Two cranks on a mower's deck lift are kept in step by a link, made up of two equal pieces; you design that piece. Nominally the crank joints are 226.2 mm apart, but welding tolerances mean the fitter must be able to set the link up to 3 mm longer or shorter once the deck hangs level, and then lock it. The front crank's face stands 8 mm further out than the rear one's. Each joint is a 10 mm shoulder screw in a plastic bush of 12 mm outside diameter and 7 long. If the deck jams, the link sees 3,000 N in push or pull, and it may not slip. Mud, wet grass, vibration. 2,400 pieces a year.

The 8 mm offset between the cranks suits a lap joint: two flat bars of 8 mm, one on the other, put each eye in its own plane without a bend. So the piece is a straight S355 bar, laser cut, 26 wide with round ends.

One end has a 12 mm hole, reamed for the bush. The other has two slots for M8 bolts, 32 apart and centred at half the link's length. Each slot gives 1.5 either way, and two pieces together give the 3 asked for.

Friction holds the setting. Two M8 bolts at about 16 kN each and a friction of 0.15 hold 4.8 kN against 3. Beside a slot 17 x 8 = 136 mm² remain, 22 MPa in tension. The lap adds 3,000 N x 4 mm of bending, about 66 MPa. Powder coating keeps the rust off, but it must stay out of the lap. The bolts stretch only about 0.04 mm, and four layers of coat between head and nut, some 0.3 mm together, would creep. A loss of 0.015 mm already leaves 10 kN a bolt, which just holds 3 kN. So the slotted end is masked on both faces for 70 mm from its tip, and the bush's hole is plugged. Once the link is set and tight, brushed paint covers the steel left bare.

The model, in build123d:

```python
"""Tie rod. One half, from its eye along x. The bolts of the lap are tightened once the deck hangs level."""

import math
from build123d import *

CLEAR = {3: 3.4, 4: 4.5, 5: 5.5, 6: 6.6, 8: 9, 10: 11}  # clearance holes, ISO 273 medium
BAR = 8
FRONT_PIVOT, REAR_PIVOT = (261, 350), (35, 360)
TIE_BOLTS, TIE_SET = 32, 3  # each tie rod is two lapped halves, whose slots set its length by so much either way
JOINT_BUSH_D = 12


def polar(radius, angle):
    return radius * math.cos(math.radians(angle)), radius * math.sin(math.radians(angle))


def plus(a, b):
    return tuple(p + q for p, q in zip(a, b))


def heading(a, b):
    return math.degrees(math.atan2(b[1] - a[1], b[0] - a[0]))


TIE_L = math.dist(REAR_PIVOT, FRONT_PIVOT)


def link(a, ra, b, rb):
    """Two eyes and the tangents between them."""
    way, spread = heading(a, b), math.degrees(math.acos((ra - rb) / math.dist(a, b)))
    on = lambda centre, radius, turn: plus(centre, polar(radius, way + turn))
    with BuildSketch() as shape:
        with BuildLine():
            Line(on(a, ra, -spread), on(b, rb, -spread))
            ThreePointArc(on(b, rb, -spread), on(b, rb, 0), on(b, rb, spread))
            Line(on(b, rb, spread), on(a, ra, spread))
            ThreePointArc(on(a, ra, spread), on(a, ra, 180), on(a, ra, -spread))
        make_face()
    return shape.sketch


with BuildPart() as rod:
    with BuildSketch():
        add(link((0, 0), 13, (TIE_L / 2 + TIE_BOLTS / 2 + TIE_SET, 0), 13))
        Circle(JOINT_BUSH_D / 2, mode=Mode.SUBTRACT)
        with Locations((TIE_L / 2, 0)):
            with GridLocations(TIE_BOLTS, 1, 2, 1):
                SlotCenterToCenter(TIE_SET, CLEAR[8], mode=Mode.SUBTRACT)
    extrude(amount=BAR)

result = rod.part
```
